A coil spring lifts a vertical 16 mm guide rod; design the piece between them. Datum: the rod's end face at mid stroke, z upward.

The rod ends in a 5.9 mm tip, 2 mm long. The lift spring is 23.7 mm outside and 20.9 inside, and its upper end is at z = 2.5. A second, light spring, 18.5 mm outside, surrounds the rod and must stand level with the rod's end. All this moves 5 mm up and down in a 28 mm bore, which narrows to 25 mm at z = 9.5. Before the rod is fitted, your piece must catch under that ledge and keep the lift spring in. A fixed screw end stands on the axis at z = −13.5.

The lift spring pushes with up to 28 N. Clean, dry air; no loose particles. Quantity: 600 a year.

The rod's end must sit below the top of the lift spring, so the part is a cup that hangs inside the spring by a flange.

Its body is 20.5 mm across, 0.2 mm clear of the spring all round. The 19 mm bore takes the light spring, which leaves a 0.75 mm wall. The floor is 2 mm thick, with a 6 mm hole that centres the rod's tip.

The flange is 27 mm wide and 1.5 mm thick. It covers the spring wire, clears the 28 mm bore by 0.5 mm a side and cannot pass the 25 mm ledge. Its top is at z = 4, so at full lift 0.5 mm remains below the ledge. The thin wall carries only 28 / (π x 19.75 x 0.75) = 0.6 MPa.

All faces are round about one axis, so the cup is turned from 303 stainless bar in one chucking, then passivated.

CAD program (OpenSCAD, mm):

```openscad
// Spring cup. The rod stands in it; until then the ledge in the 28 mm bore holds it down on the spring.

$fn = 96;

TIP_D = 6;
TIP_L = 2;
SPRING_D = 23.7;
SPRING_WIRE = 1.4;
SPRING_SPIGOT = SPRING_D - 2 * SPRING_WIRE - 0.4;
CUP_D = 27;
CUP_T = 1.5;
CUP_BORE = 19;
CUP_DEPTH = 4;
eps = 0.01;

module disc(d, z0, z1) {
    translate([0, 0, z0])
        cylinder(d = d, h = z1 - z0);
}

difference() {
    union() {
        disc(SPRING_SPIGOT, -TIP_L, CUP_DEPTH);
        disc(CUP_D, CUP_DEPTH - CUP_T, CUP_DEPTH);
    }
    disc(CUP_BORE, 0, CUP_DEPTH + eps);
    disc(TIP_D, -TIP_L - eps, eps);
}
```
